- Last piece of a robot arm: joins the wrist's output to any standard gripper and brings out the gripper's cable.
- Wrist side: a spigot 64.95 mm in diameter that stands 12 mm out of the wrist's housing. 10 mm of it go into the flange; the other 2 mm stay free, as the flange turns and the housing does not. The spigot has six radial M4 threads 5.8 mm from the flange's rear face, at 30, 90 and 150° to either side of a 4 mm dowel hole.
- Tool side: ISO 9409-1-50-4-M6, so a 63 mm face, a 31.5 mm pilot, four M6 on 50 mm and a 6 mm dowel on the same circle.
- A lead comes through the spigot's middle and ends in an M8x1 panel socket, which must point sideways, in line with the wrist's dowel.
- Wrist torque up to 56 N·m; tool and part weigh 6 kg.
- Every millimetre of length costs the wrist torque.
- 24 a year.

Both ends are round and must run true to each other, so I turn the flange from 6061-T6 bar; aluminium keeps weight off the wrist.

The rear socket is 65 mm wide and 10 mm deep. An outside of 76 mm leaves a 5.5 mm wall, enough to sink the heads of six M4 screws. If the 4 mm dowel alone took 56 N·m, it would carry 56 / 0.0325 = 1.7 kN, or 137 MPa in shear; the screws' grip comes on top.

Behind the socket a 42 mm chamber gives the lead room to turn. The M8x1 hole enters it from the side, 16 mm from the rear face, between the spigot's end and the chamber's floor at 21 mm. That fixes the length at 30 mm.

The chamber also stays inside the tool's bolt circle, so the M6 threads go 9 mm deep into solid metal. Outside, the body tapers from 76 to the standard 63 mm.

CAD program (build123d, mm):

```python
"""Tool flange."""

import math
from typing import NamedTuple
from build123d import *

EX = Vector(1, 0, 0)
EZ = Vector(0, 0, 1)
DOWN = (Align.CENTER, Align.CENTER, Align.MAX)
PITCH = {3: 0.5, 4: 0.7, 5: 0.8, 6: 1, 8: 1.25, 10: 1.5, 12: 1.75, 16: 2, 20: 2.5, 24: 3}
CLEAR = {3: 3.4, 4: 4.5, 5: 5.5, 6: 6.6, 8: 9, 10: 11, 12: 13.5, 16: 17.5, 20: 22, 24: 26}


class Holes(NamedTuple):
    """Like holes: size, mouths, direction and depth; pitch if tapped, sink if countersunk."""
    d: float
    at: list
    along: Vector
    depth: float
    pitch: float = 0
    blind: bool = False
    sink: float = 0
    reamed: bool = False


def tapped(d, at, along, depth, blind=False, pitch=0):
    return Holes(d, at, along, depth, pitch or PITCH[d], blind)


def polar(r, degrees):
    return r * math.cos(math.radians(degrees)), r * math.sin(math.radians(degrees))


def ring(d, count, first=0):
    return [polar(d / 2, first + 360 * k / count) for k in range(count)]


class Joint(NamedTuple):
    size: str
    d: float  # housing
    rim: tuple  # z of the slanted rim at the port and opposite
    top: float  # cap
    port: tuple  # diameter, z of its axis, x of its face
    socket: tuple  # diameter, depth
    radial: int  # screws and dowel round the socket
    radial_at: float  # from its mouth
    radial_step: int  # degrees from screw to screw
    seal: float
    gear: tuple  # circular spline of the strain-wave unit: outside, pitch circle, width
    bearing: tuple  # the unit's crossed rollers: bore, split, outside, width
    hat: float  # z of the seat of the flexspline's brim
    outer: tuple  # screw, length and circle of twelve, through outer ring and brim into the housing
    inner: tuple  # likewise through flange and circular spline into the inner ring; both hold twice the peak by friction
    ball: tuple  # rotor bearings: bore, inner ring, outside, width
    washer: tuple  # wave washer on the front one: bore, thickness, free height, newtons as fitted
    shaft: tuple  # bore, land of its seal, seat of the magnets
    shaft_seal: tuple  # outside, width
    wall: float  # z where the motor room begins
    stator: tuple  # bore, from, to
    room: tuple  # rear room: diameter, z of its floor
    posts: tuple  # circle and length of the standoffs
    brake: tuple  # diameter, width, screw circle
    board: tuple  # diameter, x of its flat
    encoder: tuple  # rings: outside, radius of the chip that reads them
    tube: tuple  # cable tube: ground outside, stock, wall
    channel: tuple  # the cables' way from the port: width, x of its floor
    notch: tuple  # the motor leads' way through the end plate: width, y of its round end
    power_plug: tuple  # lies on the board: long, wide, high, core to core
    power_at: tuple  # radius, and angle to either side
    power_hole: float  # for its pins
    bus_at: tuple  # x of both bus plugs, y of the port's
    motor_plug: tuple  # hangs under the board: wide, deep, high
    plug_y: float  # of the motor plug and, opposite, the brake's
    core: float  # 48 V cores
    phase: float  # motor leads

    hub_bore = property(lambda j: j.ball[0] - PRESS)  # of what is shrunk onto the rotor shaft
    ball_seat = property(lambda j: j.ball[2] - BEARING_PRESS)  # the rear bearing locates the rotor
    sliding_seat = property(lambda j: j.ball[2] + BEARING_SLIP)  # the front one floats
    gear_z = property(lambda j: j.seal + 1)
    bearing_z = property(lambda j: j.gear_z + j.gear[2])
    brim_z = property(lambda j: j.bearing_z + j.bearing[3])
    flange_z = property(lambda j: -JOINT_GAP - j.socket[1])
    inner_head_z = property(lambda j: j.bearing_z + 2 * j.inner[0] - 1 - j.inner[1])
    shaft_z = property(lambda j: j.gear_z - j.ball[3])
    washer_z = property(lambda j: j.shaft_z - WASHER_HIGH)
    brake_z = property(lambda j: j.room[1] + j.ball[3] + 2)
    board_z = property(lambda j: j.room[1] + END_RIM + j.posts[1])
    board_hole = property(lambda j: j.tube[0] + 3)
    tube_bore = property(lambda j: j.tube[1] - 2 * j.tube[2])
    tube_z = property(lambda j: (j.flange_z + 2.5, j.board_z + 11))
    cap_seat = property(lambda j: j.board_z + BOARD + CAP_POST[1])
    board_post = property(lambda j: (3, j.posts[1], 8))
    pin = property(lambda j: (j.radial, 4 * j.radial - 4))  # size of the socket's screws and dowel
    radial_angles = property(lambda j: [s * angle for s in (1, -1) for angle in range(30, 180, j.radial_step)])  # to either side of the dowel
    slant = property(lambda j: Plane((0, 0, sum(j.rim) / 2), x_dir=(j.d, 0, j.rim[0] - j.rim[1]), z_dir=(j.rim[1] - j.rim[0], 0, j.d)))


SMALL = Joint("Small", d=86, rim=(91, 72), top=114, port=(76, 46, 55), socket=(65, 10), radial=4, radial_at=5.8, radial_step=60, seal=4,
              gear=(60, 43.2, 7.5), bearing=(47, 64, 80, 16), hat=31.5, outer=(3, 25, 74), inner=(3, 20, 54),
              ball=(20, 23.8, 32, 7), washer=(25, 0.35, 2.5, 115), shaft=(16.5, 22, 24), shaft_seal=(28, 4), wall=37.5, stator=(36, 39, 57), room=(78, 60), posts=(68, 25), brake=(50, 10, 42),
              board=(77, 30.5), encoder=(34.5, 13.5), tube=(14, 14.287, 0.9), channel=(14, 32.5), notch=(14, 32.5),
              power_plug=(24, 10.2, 5.2, 5), power_at=(26, 146), power_hole=1.9, bus_at=(23, 19), motor_plug=(12.6, 4.4, 17.6), plug_y=31.5, core=2.6, phase=1.6)
JOINT_GAP = 2
PRESS = 0.02
BEARING_PRESS = 0.01
LEAD_IN = 0.5
BEARING_SLIP = 0.02
WASHER_HIGH = 1.5
SINK = {4: 9.2, 5: 11.4, 6: 13.6}
END_RIM = 3
BOARD = 1.6
CAP_POST = (3, 12, 6)
TOOL_FLANGE, TOOL_BOLTS, TOOL_PILOT = (63, 30), ring(50, 4, 45), (31.5, 5)  # ISO 9409-1-50-4-M6


def drill(*tables):
    """Cuts the holes; a blind thread's core runs on by three pitches."""
    for h in tables:
        with Locations(*[Plane(p, z_dir=-h.along) for p in h.at]):
            Cylinder(h.d / 2, h.depth, align=DOWN, mode=Mode.SUBTRACT)
            if h.pitch and h.blind:
                Cylinder(round(h.d - h.pitch, 1) / 2, h.depth + 3 * h.pitch, align=DOWN, mode=Mode.SUBTRACT)
            if h.sink:
                with Locations((0, 0, LEAD_IN)):  # runs out through a face that rises beside the hole
                    Cone(0, h.sink / 2 + LEAD_IN, h.sink / 2 + LEAD_IN, align=DOWN, mode=Mode.SUBTRACT)


def radial_holes(d, at, axis, zero, radius, depth, angles, **more):
    """Holes round a socket or spigot, pointing at its axis."""
    ways = [zero.rotate(Axis((0, 0, 0), axis), angle) for angle in angles]
    return [Holes(d, [tuple(Vector(at) + way * radius)], -way, depth, **more) for way in ways]


def outline(points):
    """A polygon through the points, whichever way round they run."""
    area = sum(p[0] * q[1] - q[0] * p[1] for p, q in zip(points, points[1:] + points[:1]))
    return Polygon(*(points if area > 0 else points[::-1]), align=None)


def half_section(points, plane=Plane.XZ):
    """The (radius, z) outline of a turned piece."""
    with BuildSketch(plane) as sketch:
        outline(points)
    return sketch.sketch


def axial(points, z):
    return [(x, y, z) for x, y in points]


def pin_hole(d, at, axis, zero, radius, depth, **more):
    return radial_holes(d, at, axis, zero, radius, depth, [0], reamed=True, **more)


def socket_holes(j, at, axis, zero):
    """For the screws, which draw the socket's wall onto the spigot, and last the dowel's, which lets the spigot in one way only."""
    radius, wall = j.port[0] / 2, (j.port[0] - j.socket[0]) / 2 + 1
    return radial_holes(CLEAR[j.radial], at, axis, zero, radius, wall, j.radial_angles, sink=SINK[j.radial]) + pin_hole(j.radial, at, axis, zero, radius, wall)


TOOL_SOCKET_Z, TOOL_DOWEL = 16, (-25, 0)
TOOL_FLANGE_OUTSIDE = [(SMALL.port[0] / 2, 0), (SMALL.port[0] / 2, 22), (TOOL_FLANGE[0] / 2, 25.5), (TOOL_FLANGE[0] / 2, TOOL_FLANGE[1] - LEAD_IN), (TOOL_FLANGE[0] / 2 - LEAD_IN, TOOL_FLANGE[1])]
TOOL_FLANGE_FRONT = [(TOOL_PILOT[0] / 2 + LEAD_IN, TOOL_FLANGE[1]), (TOOL_PILOT[0] / 2, TOOL_FLANGE[1] - LEAD_IN), (TOOL_PILOT[0] / 2, TOOL_FLANGE[1] - TOOL_PILOT[1]), (7, TOOL_FLANGE[1] - TOOL_PILOT[1])]
TOOL_FLANGE_REAR = [(7, 21), (21, 21), (21, SMALL.socket[1]), (SMALL.socket[0] / 2, SMALL.socket[1]), (SMALL.socket[0] / 2, LEAD_IN), (SMALL.socket[0] / 2 + LEAD_IN, 0)]
TOOL_FLANGE_HOLES = [
    *socket_holes(SMALL, (0, 0, SMALL.radial_at), EZ, EX), tapped(6, axial(TOOL_BOLTS, TOOL_FLANGE[1]), -EZ, 9, True),
    Holes(6, axial([TOOL_DOWEL], TOOL_FLANGE[1]), -EZ, 7, blind=True, reamed=True), tapped(8, [(SMALL.port[0] / 2, 0, TOOL_SOCKET_Z)], -EX, 18, pitch=1)]

with BuildPart() as flange:
    revolve(half_section(TOOL_FLANGE_OUTSIDE + TOOL_FLANGE_FRONT + TOOL_FLANGE_REAR), Axis.Z)
    drill(*TOOL_FLANGE_HOLES)

result = flange.part
```
